The nose of our drone needs a housing for its camera and two antennas. Heights are from the top of the frame plate, y forward from its centre.

Two M2 screws come up through 2.2 mm holes in the plate at (±8, 57) and reach 4.2 mm above it. The plate is 2.28 mm thick and ends at y = 59.5. The camera is 14 wide and 12 high, reaches 4 mm behind and 10.4 mm ahead of its M2 side threads, has a 9.6 mm lens and must tilt from level to 20° up. Put those threads at y = 52, height 7.8. The video antenna's stem, a 2 mm sleeve on 1.37 mm coax, leaves upward at y = 42.2, height 21.8, leaning 20° aft; its plug is already on. A receiver dipole, 55 mm long and 1.1 mm thick with a hub 1.6 × 3 mm, lies crosswise at the front.

Behind, the circuit board ends at y = 44.6, its top at height 5.2, and the cell holder's wall at y = 38. In front of that wall the holder's end lug reaches y = 44.2 at height 8, and the head of its screw, at y = 41, reaches height 8.9. Propellers pass 12.8 mm from the centre line at y = 44.3, at least 10 mm above the plate. Expect 40 N on the nose in a crash. 1,200 a year.

It is a hollow shell with holes in several directions, so at 1,200 a year I sinter it upright in PA12, with walls mostly 1.2 mm thick.

The camera sits between two round pads, 14 mm apart, and turns on its side screws. The screw bosses are cut away where its lower half swings, so it swings up to 20°. At level the lens clears the dipole's clip by only 0.15 mm, which needs a fit check.

Each boss has a 1.6 mm pilot hole, in which the M2 screw forms its own thread over 4.2 mm, about two diameters. The chin drops in front of the plate with a 0.2 mm gap. The screws have only 0.1 mm of play in the plate's holes, so they take a blow on the nose first. At 40 N each bears 20 N: 10 MPa of shear in its 1.6 mm core and 2.4 MPa on the boss (20 / (2 × 4.2)), which both stand. The plate's edge helps only in a harder blow, once screws and bosses have given another 0.1 mm.

Under the roof a socket with a 1.8 mm bore squeezes the antenna's 2 mm sleeve. A 1.37 mm slit lets the coax in sideways, as its plug would not pass the bore.

The dipole threads through both cheeks and snaps through a 0.9 mm slit into a clip on the chin, where a nest holds its hub.

CAD program (build123d, mm):

```python
"""Camera pod. The top of the frame plate is at z = DECK (3.58), as z starts under the frame's screw heads."""

from build123d import *

M2_CLEAR = 2.2
HEAD_D = 3.5
HEAD_H = 1.3
FRAME_Z, FRAME_T = HEAD_H, 2.28
DECK = FRAME_Z + FRAME_T
NOSE_Y = 59.5
POD_HOLES = [(-8, 57), (8, 57)]
CAMERA_Y = 52
CAMERA_Z = 11.4
MOST_TILT = 20
CAMERA_W = 14
CAMERA_H = 12
CAMERA_R = 1.5
CAMERA_BACK = 4
CAMERA_FRONT = 1.8
POD_WALL, POD_CHEEK = 1.2, 9.2
POD_SECTIONS = [(39, (9.4, 1.5), (10.2, 5.5), (8.6, 20.4), (4.6, 26.2)), (67, (7.9, 1.5), (8.9, 5.5), (7.8, 16.6), (4.2, 20.4))]
POD_SIDE = [(46, DECK), (45.6, 10), (43.4, 13.5), (44.2, 19.5), (40, 22), (40, 27), (57, 27), (60.4, 21.5), (63.3, 17.5), (65.5, 6.8), (64.6, 4.2),
            (61.4, 1.5), (NOSE_Y + 0.2, 1.5), (NOSE_Y + 0.2, DECK)]
POD_WINDOW = [(45.4, 15.4), (48.6, 15.4), (48.6, 10), (47.4, 10), (45.4, 13)]
ROOF_STEPS, ROOF_STEP_Y, ROOF_STEP_L = 8, 44.5, 1.9
POD_GROOVES, POD_GROOVE_W, POD_GROOVE_DEPTH = [((50.2, 8.1), (48.9, 10.2)), ((47.8, 7.8), (46.2, 10))], 0.6, 0.3
POD_BOSS_D, POD_BOSS_L, POD_BOSS_H, POD_BOSS_PEAK, PILOT_D = 5, 6.6, 4.8, 2.4, 1.6
DIPOLE_Y = 62
DIPOLE_Z = 4.7
DIPOLE_D = 1.1
CLIP_L = 10.4
CLIP_OD = 3.5
DIPOLE_HUB_D, DIPOLE_HUB_L, CLIP_SLIT, PRINT_PLAY = 1.6, 3, 0.9, 0.3
MAST_Y, MAST_Z, MAST_LEAN, MAST_D, MAST_GRIP = 42.2, 25.4, 20, 2, 4.5
STEM_D, MAST_SQUEEZE = 1.37, 0.2  # flexible coax bonded in a sleeve: the mast bends aside and springs back, and the pod grips it against a pull
MAST = Location((0, MAST_Y, MAST_Z), (MAST_LEAN, 0, 0))


def pod_skin(inset):
    """The hood's body, or with an inset the room in it."""
    with BuildPart(mode=Mode.PRIVATE) as skin:
        for y, *half in POD_SECTIONS:
            with BuildSketch(Plane.XZ.offset(-y)) as section:
                Polygon(*half, *[(-x, z) for x, z in half[::-1]], align=None)
                if inset:
                    offset(amount=-inset, kind=Kind.INTERSECTION)
                fillet(section.vertices(), POD_WALL + 1.2 - inset)
        loft(ruled=True)
    return skin.part


skin, room = pod_skin(0), pod_skin(POD_WALL)
(y0, *_, (_, z0)), (y1, *_, (_, z1)) = POD_SECTIONS
roof = lambda y: z0 + (z1 - z0) * (y - y0) / (y1 - y0)
under_grooves = pod_skin(POD_GROOVE_DEPTH)
with BuildPart(mode=Mode.PRIVATE) as grooves:
    with BuildSketch(Plane.YZ):
        for low, high in POD_GROOVES:
            SlotArc(Edge.make_line(low, high), POD_GROOVE_W)
    extrude(amount=CAMERA_W, both=True)
    add(under_grooves, mode=Mode.SUBTRACT)
with BuildPart() as pod:
    add(skin)
    add([room, grooves.part], mode=Mode.SUBTRACT)
    with BuildSketch(Plane(MAST).offset(-MAST_GRIP)):  # the video antenna's socket, under the roof
        with Locations((0, 0.4)):
            RectangleRounded(6, 5, 1)
    extrude(amount=2 * MAST_GRIP)
    add(skin, mode=Mode.INTERSECT)
    for z, height, taper in ((DECK, POD_BOSS_H, 0), (DECK + POD_BOSS_H, POD_BOSS_PEAK, 36)):  # screw bosses, which swell the cheeks and slope back into them
        with BuildSketch(Plane.XY.offset(z)):
            with Locations(*[(x, y - (POD_BOSS_L - POD_BOSS_D) / 2) for x, y in POD_HOLES]):
                SlotOverall(POD_BOSS_L, POD_BOSS_D, rotation=90)
        extrude(amount=height, taper=taper)
    with BuildSketch(Plane(origin=(0, CAMERA_Y, CAMERA_Z), x_dir=(1, 0, 0), z_dir=(0, 1, 0)).rotated((MOST_TILT, 0, 0)).offset(CAMERA_FRONT + PRINT_PLAY)):
        with Locations((0, CAMERA_H / 4)):  # room in the bosses for the camera's lower half to swing
            RectangleRounded(CAMERA_W + PRINT_PLAY, CAMERA_H / 2 + 2 * PRINT_PLAY, CAMERA_R)
    extrude(amount=-CAMERA_BACK, mode=Mode.SUBTRACT)
    for side in (-1, 1):
        with BuildSketch(Plane.YZ.offset(side * CAMERA_W / 2)):  # pads that the camera is clamped between
            with Locations((CAMERA_Y, CAMERA_Z)):
                Circle(HEAD_D / 2 + 1.1)
        extrude(amount=side * (POD_CHEEK - CAMERA_W / 2))
    with BuildSketch(Plane.YZ):  # the dipole's clip stands on the chin
        with Locations((DIPOLE_Y, DIPOLE_Z)):
            Circle(CLIP_OD / 2)
            Rectangle(CLIP_OD - 0.6, DIPOLE_Z - 2, align=(Align.CENTER, Align.MAX))
    extrude(amount=CLIP_L / 2, both=True)
    with BuildSketch(Plane.YZ):
        Polygon(*POD_SIDE[::-1], align=None)
        Polygon(*POD_WINDOW[::-1], align=None, mode=Mode.SUBTRACT)
        for y in (ROOF_STEP_Y + k * ROOF_STEP_L for k in range(ROOF_STEPS)):
            low = roof(y + ROOF_STEP_L - 0.2)
            Polygon((y, low), (y + ROOF_STEP_L, low), (y + ROOF_STEP_L, low + 1), (y, low + 1), align=None, mode=Mode.SUBTRACT)
    extrude(amount=CAMERA_W, both=True, mode=Mode.INTERSECT)
    with BuildSketch(Plane.YZ):
        with Locations((CAMERA_Y, CAMERA_Z)):
            Circle(M2_CLEAR / 2)
        with Locations((DIPOLE_Y, DIPOLE_Z)):
            Circle((DIPOLE_D + PRINT_PLAY) / 2)
    extrude(amount=CAMERA_W, both=True, mode=Mode.SUBTRACT)
    for side in (1, -1):
        with BuildSketch(Plane.YZ.offset(side * POD_CHEEK)):
            with Locations((CAMERA_Y, CAMERA_Z)):
                Circle(HEAD_D / 2 + 0.25)
        extrude(amount=side * POD_WALL, mode=Mode.SUBTRACT)
    with Locations((0, DIPOLE_Y, DIPOLE_Z)):  # the dipole's arms are threaded through the cheeks and pushed into the slit; a nest takes its hub
        Box(CLIP_L, CLIP_OD, CLIP_SLIT, align=(Align.CENTER, Align.MAX, Align.CENTER), mode=Mode.SUBTRACT)
        nest_l, nest_d = DIPOLE_HUB_L + PRINT_PLAY, DIPOLE_HUB_D + PRINT_PLAY
        Cylinder(nest_d / 2, nest_l, rotation=(0, 90, 0), mode=Mode.SUBTRACT)
        Box(nest_l, CLIP_OD, nest_d, align=(Align.CENTER, Align.MAX, Align.CENTER), mode=Mode.SUBTRACT)
    with BuildSketch(Plane(MAST)):  # the socket squeezes the stem's sleeve; the slit lets the coax in with its plug on
        Circle((MAST_D - MAST_SQUEEZE) / 2)
        Rectangle(STEM_D, 2 * MAST_D, align=(Align.CENTER, Align.MAX))
    extrude(amount=1.5 * MAST_GRIP, both=True, mode=Mode.SUBTRACT)
    with BuildSketch(Plane.XY.offset(DECK)):
        with Locations(*POD_HOLES):
            Circle(PILOT_D / 2)
    extrude(amount=POD_BOSS_H, mode=Mode.SUBTRACT)

result = pod.part
```
